A bar lies east to west on a stand and carries a sensor arm near its middle and a sliding bar at each end. Measure from the column's mid-plane, X along the bar.

- Column: 30 mm bore from X -15 to +15. The bar turns in it and is then clamped.
- Arm: 30 mm bore from X -30 to -15, pushed on from the end. A 5 mm dowel at X -22.5 reaches 15 mm into your part, square to the sliding bars.
- Sliding bars: each has a ridge with 45 degree flanks, 12 mm wide at a crown that stands at X ±210; its shoulders are at ±215.5. An M6 thumbscrew on the axis reaches in to X ±194.
- Each sliding bar's edge scales need a mark to be read against.

Wind turns each sliding bar about its thumbscrew with 6.5 Nm. Outdoor use; 200 a year.

The ridges must seat on their flanks and nowhere else. I make the bar 430 mm long, so its ends stop 0.5 mm short of the shoulders. The notches are 6.5 mm deep, which leaves 1.5 mm under the crowns, and a 5 mm radius at the root stays clear of the ridge's corners. The flanks then take the 6.5 Nm directly. Both notches are milled in one set-up, so that the two sliding bars stay parallel.

The material is 6061-T6 round bar, turned from 32 mm stock and anodised. Only the 45 mm under arm and column is 29.94 mm in diameter. The rest is 29.8 mm, so both slide on easily from the end.

The M6 threads run 27 mm in from each end, 6 mm past the thumbscrew's tip. The dowel hole is 16 mm deep for 15 mm of pin. A 6 mm index line on each side of both ends reads the scales.

The model, in CadQuery:

```python
"""Cross bar. Along X; the notches run along Z."""

import cadquery as cq

M5, M6 = 5, 6
PITCH = {M5: 0.8, M6: 1}
TAP_RUNOUT = 3.5  # the tap drill goes so much deeper than the thread
COLUMN_T = 30
BORE, BORE_CHAMFER = 30, 0.5
SPAN = 450  # over both sliding bars
SLIDE_T = 15
RIDGE_W = 12
RIDGE_X = SPAN / 2 - SLIDE_T
BAR_L = 430
SEAT_D = BORE - 0.06  # inside arm and column; it turns in the open clamp
BAR_D = BORE - 0.2  # either side of the seat, so that both slide on freely
NOTCH_DEPTH, NOTCH_R = 6.5, 5  # deeper than the ridge and round at the root
THUMB_THREAD = 27
PIN_D = 5
PIN_DEPTH = 16
NOTCH_MOUTH = RIDGE_W + 2 * (BAR_L / 2 - RIDGE_X)
ARM_T = 15
ARC_X = -COLUMN_T / 2 - ARM_T
PIN_X = ARC_X + ARM_T / 2
TICK_DEPTH = 0.2
BAR_INDEX_L = 6


def tapped_hole(d, depth):
    """A blind thread from the origin along +X, with its tap drill beyond."""
    thread = cq.Workplane("YZ").circle(d / 2).extrude(depth)
    drill = cq.Workplane("YZ").circle((d - PITCH[d]) / 2).extrude(depth + TAP_RUNOUT)
    return thread.union(drill)


def tick(length):
    """An engraved line from the origin along +X, in the face z = 0."""
    return cq.Workplane("YZ").polygon(4, 2 * TICK_DEPTH).extrude(length)


bar = (
    cq.Workplane("YZ", origin=(-BAR_L / 2, 0, 0))
    .circle(BAR_D / 2)
    .extrude(BAR_L)
    .edges("%CIRCLE")
    .chamfer(BORE_CHAMFER)
)
seat = cq.Workplane("YZ", origin=(ARC_X, 0, 0)).circle(SEAT_D / 2).extrude(ARM_T + COLUMN_T)
bar = bar.union(seat)

notch = (
    cq.Workplane("XY", origin=(-BAR_L / 2, 0, 0))
    .polyline([
        (0, -NOTCH_MOUTH / 2),
        (NOTCH_DEPTH, -NOTCH_MOUTH / 2 + NOTCH_DEPTH),
        (NOTCH_DEPTH, NOTCH_MOUTH / 2 - NOTCH_DEPTH),
        (0, NOTCH_MOUTH / 2),
    ])
    .close()
    .extrude(BAR_D, both=True)
    .edges("|Z and >X")
    .fillet(NOTCH_R)
)
thumb_hole = tapped_hole(M6, THUMB_THREAD).translate((-BAR_L / 2, 0, 0))
ticks = [tick(BAR_INDEX_L).translate((-BAR_L / 2, side * BAR_D / 2, 0)) for side in (-1, 1)]

# the same at both ends
for cutter in (notch, thumb_hole, *ticks):
    bar = bar.cut(cutter).cut(cutter.mirror("YZ"))

pin_hole = (
    cq.Workplane("XZ", origin=(PIN_X, BAR_D / 2 - PIN_DEPTH, 0))
    .circle(PIN_D / 2)
    .extrude(-BORE)  # towards +Y, out through the seat
)
bar = bar.cut(pin_hole)

result = bar
```
